In a film carriage, a 10 mm top plate butts against an upright steel back plate and has to be held to it, yet come off for service.

Datum: the back plate's rear face, and the top plate's underside.

- The top plate takes countersunk M6 × 20 screws from above, 10 mm behind the back plate, at two places 93 mm apart.
- The back plate rises 56 mm above the underside and can be welded to.
- Below the top plate hangs a motor, 115 mm across in its upper 74 mm. Its axis can come within 80 mm of the back plate, and is 45 mm to the side of the nearer screw.
- One fixing may have to carry 200 N down and 100 N sideways.
- The parts are welded before they are painted.
- 400 a year.

All this needs is a thread in the right place, so I saw 30 mm lengths from 20 mm square bar of S235 and weld them to the back plate, flush under the top plate.

The square section sets most of it by itself: its middle is 10 mm from the back plate, where the screw comes down. The screw enters by 10 mm, more than one and a half diameters. Lying along the back plate, the lug gives 30 mm of weld on its lower edge and 17 mm up each end, and 200 N is little for that. The ends need their beads: the load acts 10 mm out and tips the lug's top away from the back plate, which would bend a lone lower bead open at its root. The upper edge stays free of weld, and the end beads stop 3 mm below it, as a bead there would hold the top plate off.

It stands out only 20 mm, and keeps about 9 mm from the motor even when that is shifted fully toward it.

The M6 hole goes right through, so the tap clears its chips and paint can't collect at the bottom. It is drilled and tapped after welding, because the weld may pull the lug a little out of place. The back plate then stands 56 mm above the lug and only 10 mm from the hole's middle, so this takes a long drill and a tap extension less than 20 mm thick.

The model, in build123d:

```python
"""Plate lug. The origin is in the middle of its underside, 20 mm below the top plate's underside and 10 mm behind the back plate's rear face; y runs along the back plate."""

from build123d import *

UP = (0, 0, 1)
CUT = Mode.SUBTRACT
PLATE_LUG = 20
PLATE_LUG_L = 30


def at(point, way=UP, across=None):
    """A place whose z axis points that way."""
    return Plane(origin=point, x_dir=across, z_dir=way).location


def block(x0, x1, y0, y1, z0, z1, mode=Mode.ADD):
    with Locations(((x0 + x1) / 2, (y0 + y1) / 2, (z0 + z1) / 2)):
        Box(abs(x1 - x0), abs(y1 - y0), abs(z1 - z0), mode=mode)


def rods(d, spots, way, length, mode=Mode.ADD):
    with Locations(*[at(spot, way) for spot in spots]):
        Cylinder(d / 2, length, align=(Align.CENTER, Align.CENTER, Align.MIN), mode=mode)


def holes(d, spots, way, depth):
    rods(d, spots, way, depth, CUT)


with BuildPart() as part:
    block(-PLATE_LUG / 2, PLATE_LUG / 2, -PLATE_LUG_L / 2, PLATE_LUG_L / 2, 0, PLATE_LUG)
    holes(6, [(0, 0, 0)], UP, PLATE_LUG)

result = part.part
```
